Two cables, 20 and 15 mm thick, run along a robot's lower arm and bow out freely to its shoulder and elbow. Between the bows a bracket has to hold them 262 mm out from the arm's face.

The same bracket covers an opening in that face, a slot 116 mm high and 62 wide. Datum is the slot's centre. Four M6 threads surround it, at 42 mm to either side and 56 mm above and below.

The cables are held by two P-clips with M8 screws 24 mm apart, 90 to 95 mm below the datum. In one place the clips sit above their support and in the other below it. Allow 100 N on the clips in any direction, as the arm swings hard. Hands and cables touch the bracket. Each robot has two, so 300 a year.

One bent sheet does both jobs: a flat plate closes the slot, and a flange at its lower end carries the clips. It is laser-cut from 5 mm S235 and bent once, with no tooling to pay for.

The part is 106 mm wide. The plate starts 70 mm above the slot's centre, 12 mm past the opening. The flange stands 90 mm below the centre and reaches 280 mm out, 18 mm beyond the clip screws.

A 100 N load at the clips bends the plate most at the lower pair of screw holes, where 93 mm of width is left: 100 × 262 / (93 × 5² / 6) = 68 MPa, well within mild steel.

The M8 holes are tapped through the flange, so clips fit on either face and one part serves both places. The free corners are rounded to 12 mm, and tumbling dulls the edges for hands and cable jackets before powder coating.

The part in build123d (millimetres):

```python
"""Cable guide. The origin is the slot's centre, on the arm's face; y runs down the arm, z out of it."""

from typing import NamedTuple
from build123d import *

X, Y, Z = Vector(1, 0, 0), Vector(0, 1, 0), Vector(0, 0, 1)
ORIGIN = Vector(0, 0, 0)
PITCH = {3: 0.5, 4: 0.7, 5: 0.8, 6: 1, 8: 1.25, 10: 1.5, 12: 1.75, 16: 2}
CLEAR = {3: 3.4, 4: 4.5, 5: 5.5, 6: 6.6, 8: 9, 10: 11, 12: 13.5, 16: 17.5}


def frame(at, axis, turn=0):
    """A place whose z is the axis; its x is X, or Y where the axis lies along X."""
    return Location(Plane(at, x_dir=Y if abs(axis.X) > 0.9 else X, z_dir=axis)) * Rot(0, 0, turn)


def across(x):
    """Sketch plane with y and z; it extrudes toward +x."""
    return Plane.YZ.offset(x)


def sketch(plane, corners):
    """A polygon; a third number rounds that corner."""
    with BuildSketch(plane) as shape:
        Polygon(*[c[:2] for c in corners], align=None)
        for u, v, r in (c for c in corners if len(c) > 2 and c[2]):
            fillet(shape.vertices().sort_by_distance((u, v, 0))[0], r)
    return shape.sketch


def turned(profile, at=ORIGIN, axis=Z, mode=Mode.ADD):
    """Revolves corners (radius, height) about the axis."""
    radial = Y if abs(axis.X) > 0.9 else X
    revolve(sketch(Plane(at, x_dir=radial, z_dir=radial.cross(axis)), profile), Axis(at, axis), mode=mode)


class Holes(NamedTuple):
    """Holes of one kind. Their mouths lie at the points, and "out" points away from the metal."""
    name: str
    at: list
    out: Vector
    d: float
    depth: float
    thread: float = 0  # length of thread
    pitch: float = 0
    reamed: bool = False
    through: bool = False
    sink: float = 0  # diameter of a countersink

    @property
    def drill(self):
        return round(self.d - self.pitch + 0.001, 1) if self.thread else self.d

    def cutter(self):
        r, core = self.d / 2, self.drill / 2
        mouth = [(0, 0.01), (self.sink / 2, 0.01), (r, r - self.sink / 2)] if self.sink else [(0, 0.01), (r, 0.01)]
        step = [(r, -self.thread), (core, -self.thread)] if 0 < self.thread < self.depth else []
        end = [(r, -self.depth), (0, -self.depth)] if self.through else [(core, -self.depth), (0, -self.depth - 0.6 * core)]
        with BuildPart() as tool:
            turned(mouth + step + end)
        return tool.part

    def places(self, lift=0):
        return [frame(p + self.out * lift, self.out) for p in self.at]

    def threads(self):
        return [{"male": False, "d": self.d, "pitch": self.pitch, "from": p, "to": p - self.out * self.thread} for p in self.at]


def tapped(name, at, out, d, length, through=False, pitch=0, sink=0):
    """Tapped holes for screws that go in by that length, or through a wall of that thickness."""
    pitch = pitch or PITCH[d]
    thread = length if through else round(length + 1.75 * pitch)
    return Holes(name, at, out, d, length if through else round(thread + 2.5 * pitch), thread, pitch, False, through, sink)


def clearance(name, at, out, d, wall):
    return Holes(name, at, out, CLEAR[d], wall, through=True)


def machine(*work):
    """Cuts holes from the part that is being built."""
    for feature in work:
        cutter = feature.cutter()
        with Locations(*feature.places()):
            add(cutter, mode=Mode.SUBTRACT)


CLIP_SPAN = 24  # between the screws of a pair of cable clips
GUIDE_SCREWS = [(x, z) for x in (-42, 42) for z in (-56, 56)]
GUIDE_T, GUIDE_HALF, GUIDE_TOP, GUIDE_FLANGE, GUIDE_REACH, GUIDE_CLIPS, GUIDE_CORNER = 5, 53, -70, 90, 280, 262, 12
GUIDE_WORK = [clearance("screws", [Vector(x, y, GUIDE_T) for x, y in GUIDE_SCREWS], Z, 6, GUIDE_T),
              tapped("clips", [Vector(s * CLIP_SPAN / 2, GUIDE_FLANGE + GUIDE_T, GUIDE_CLIPS) for s in (-1, 1)], Y, 8, GUIDE_T, True)]

t, y = GUIDE_T, GUIDE_FLANGE
with BuildPart() as guide:
    extrude(sketch(across(-GUIDE_HALF), [(GUIDE_TOP, 0), (y + t, 0, 2 * t), (y + t, GUIDE_REACH), (y, GUIDE_REACH), (y, t, t), (GUIDE_TOP, t)]), amount=2 * GUIDE_HALF)
    fillet(guide.edges().filter_by(Axis.Z).group_by(Axis.Y)[0] + guide.edges().filter_by(Axis.Y).group_by(Axis.Z)[-1], GUIDE_CORNER)
    machine(*GUIDE_WORK)

result = guide.part
```
